- Closes a CF63 port on an ultra-high-vacuum chamber and carries six coaxial terminals.
- Port, from the sealing face: 114 mm across, 17.5 mm thick; eight 8.4 mm holes on 92.2 mm; recess 82.5 mm; knife tip on 77.2 mm, 0.65 mm deep, flank 20 degrees; floor 1.2 mm deep.
- Each terminal has a head 16.25 mm across and 6 mm long, flush with that floor and welded there from the vacuum side. The body behind is 15 mm across, enters from the same side and must touch nothing.
- Plugs with 14.5 mm couplings go on every terminal; at least 6 mm between them.
- Loads: 475 N of air; 445 N along any one terminal.
- -196 to 450 C. Helium must reach the gasket from outside.
- 200 a year.

The standard fixes the rim, bolts and knife edge, so the choices are the ports and the way in for helium. 304 stainless welds well, outgasses little and keeps a hard knife edge against copper. The blank is turned in two chuckings, then drilled, bored and grooved on the mill.

One port sits in the middle and five on a 44 mm circle. The closest are 22 mm apart, which leaves 7.5 mm between couplings, and about 8 mm of floor remains outside the ports.

Each port has a 16.3 mm seat, 6 mm deep from the floor, then a 15.5 mm hole. The body gets 0.25 mm of air a side. The ledge between the two carries a pull toward the air side: 445 N / 18.7 mm² = 24 MPa.

Two radial grooves, 1.2 mm wide and 0.5 mm deep, run from rim to recess midway between bolts, so helium reaches the gasket.

The part in FreeCAD (millimetres):

```python
"""Flange. Sealing face at z = 0, vacuum above."""

import FreeCAD as App
import Part
from FreeCAD import Vector
from math import cos, radians, sin, tan

FLANGE_D, FLANGE_T, FLANGE_EDGE = 114, 17.5, 0.2
BOLTS, BOLT_CIRCLE, BOLT_HOLE = 8, 92.2, 8.4
RECESS_D, FLOOR_DEPTH, RECESS_CORNER = 82.5, 1.2, 0.5
KNIFE_D, KNIFE_DEPTH, KNIFE_FLANK, KNIFE_BACK = 77.2, 0.65, 20, 70
RIM_GROOVE_W, RIM_GROOVE_DEPTH = 0.6, 0.4
LEAK_W, LEAK_DEPTH, LEAK_ANGLE = 1.2, 0.5, 180 / BOLTS
RING_PORTS, PORT_CIRCLE, PORT_START = 5, 44, 36
SEAT_D, SEAT_EDGE = 16.3, 0.25
PORT_D = 15.5
WELL_DEPTH = 5
WEB_T = 1
FLANK_DEPTH = KNIFE_DEPTH + (RECESS_D - KNIFE_D) / 2 * tan(radians(KNIFE_FLANK))
FLOOR_D = KNIFE_D - 2 * (FLOOR_DEPTH - KNIFE_DEPTH) / tan(radians(KNIFE_BACK))
HEAD_L = WELL_DEPTH + WEB_T
SEAT_DEPTH = FLOOR_DEPTH + HEAD_L


def polar(radius, count, start=0):
    """Points evenly spaced on a circle round the z axis."""
    angles = [radians(start + i * 360 / count) for i in range(count)]
    return [Vector(radius * cos(a), radius * sin(a), 0) for a in angles]


PORTS = [Vector(), *polar(PORT_CIRCLE / 2, RING_PORTS, PORT_START)]
BOLT_PLACES = polar(BOLT_CIRCLE / 2, BOLTS)


def rims(part, diameter):
    """The round edges of one diameter, lowest first."""
    circles = [e for e in part.Edges if isinstance(e.Curve, Part.Circle)]
    return sorted([e for e in circles if abs(2 * e.Curve.Radius - diameter) < 0.001],
                  key=lambda e: e.CenterOfMass.z)


def drill(place, diameter, depth):
    """A cylinder from the sealing face down."""
    return Part.makeCylinder(diameter / 2, depth, place - Vector(0, 0, depth))


flange = Part.makeCylinder(FLANGE_D / 2, FLANGE_T, Vector(0, 0, -FLANGE_T))
flange = flange.makeChamfer(FLANGE_EDGE, rims(flange, FLANGE_D))

# Gasket recess with the knife edge, and the groove round the rim
flank = radians(KNIFE_FLANK)
corner = Vector(RECESS_D / 2, 0, -FLANK_DEPTH)
reach = RECESS_CORNER / tan(radians(90 - KNIFE_FLANK) / 2)
middle = radians(90 + KNIFE_FLANK) / 2
arc_start = corner + Vector(-reach * cos(flank), 0, reach * sin(flank))
arc_middle = corner + Vector(RECESS_CORNER * (cos(middle) - 1), 0,
                             reach - RECESS_CORNER * sin(middle))
arc_end = corner + Vector(0, 0, reach)
floor_side = Part.makePolygon([
    Vector(0, 0, 0),
    Vector(0, 0, -FLOOR_DEPTH),
    Vector(FLOOR_D / 2, 0, -FLOOR_DEPTH),
    Vector(KNIFE_D / 2, 0, -KNIFE_DEPTH),
    arc_start,
])
wall_side = Part.makePolygon([arc_end, Vector(RECESS_D / 2, 0, 0), Vector(0, 0, 0)])
arc = Part.Arc(arc_start, arc_middle, arc_end).toShape()
section = Part.Face(Part.Wire([*floor_side.Edges, arc, *wall_side.Edges]))
recess = section.revolve(Vector(0, 0, 0), Vector(0, 0, 1), 360)

groove_base = Vector(0, 0, -FLANGE_T / 2 - RIM_GROOVE_W / 2)
rim_groove = Part.makeCylinder(FLANGE_D / 2 + RIM_GROOVE_DEPTH, RIM_GROOVE_W, groove_base).cut(
    Part.makeCylinder(FLANGE_D / 2 - RIM_GROOVE_DEPTH, RIM_GROOVE_W, groove_base))
flange = flange.cut(recess).cut(rim_groove)

flange = flange.cut([drill(p, BOLT_HOLE, FLANGE_T) for p in BOLT_PLACES])
flange = flange.cut([drill(p, SEAT_D, SEAT_DEPTH) for p in PORTS])
flange = flange.cut([drill(p, PORT_D, FLANGE_T) for p in PORTS])

flange = flange.makeChamfer(SEAT_EDGE, rims(flange, SEAT_D)[-len(PORTS):])
flange = flange.makeChamfer(
    FLANGE_EDGE, [*rims(flange, BOLT_HOLE), *rims(flange, PORT_D)[:len(PORTS)]])

# Two leak-test grooves, midway between bolts
leak_l = FLANGE_D + 2
leak = Part.makeBox(leak_l, LEAK_W, LEAK_DEPTH, Vector(-leak_l / 2, -LEAK_W / 2, -LEAK_DEPTH))
leak.rotate(Vector(0, 0, 0), Vector(0, 0, 1), LEAK_ANGLE)
flange = flange.cut(leak)

result = flange
Part.show(result)
```
